A piston in a 28 mm honed steel cylinder needs a seal that holds a raised vehicle. Oil presses from below with 48 MPa, and up to 56 MPa when the jack is overloaded. The seal sits in a closed groove with a 22 mm floor, between two iron lands 27.94 mm across. The groove is 7.5 mm long, and a 1.5 mm back-up ring fills its upper end. The seal has to be pushed over the lower land to get there. It travels 105 mm each way in hydraulic oil, at -20 to 60 °C, and must also seal at almost no pressure. Yearly need: 50,000.

The closed groove asks for a material that stretches, and the pressure for one that resists being squeezed into gaps. Polyurethane of 95 Shore A does both: going over the land takes the inner lip from 21.4 to 27.9 mm, about 31%, which is easier when the seal is warm.

The section is a cup with two lips facing the oil. When free, the lips measure 28.6 mm outside and 21.4 mm inside, so each is pressed 0.3 mm against its wall and seals before there is pressure. A tapered groove between them, 2.8 mm deep, lets the oil spread them as the load comes on.

The solid heel behind lies against the back-up ring. The seal is 5.6 mm high in 6 mm of room. It is injection moulded; the mould parts at the end face of the lips, and the gate is on the heel, away from both sealing edges.

The model, in CadQuery:

```python
"""Cup seal."""

import cadquery as cq

CUP_SECTION = [(10.7, 0), (11.7, 0), (12.2, 2.8), (12.8, 2.8), (13.3, 0), (14.3, 0), (13.9, 3.5), (13.9, 5.6), (11.05, 5.6), (11.05, 3.5)]

seal = (
    cq.Workplane("XZ")
    .polyline(CUP_SECTION)
    .close()
    .revolve(360, (0, 0, 0), (0, 1, 0))
)

result = seal
```
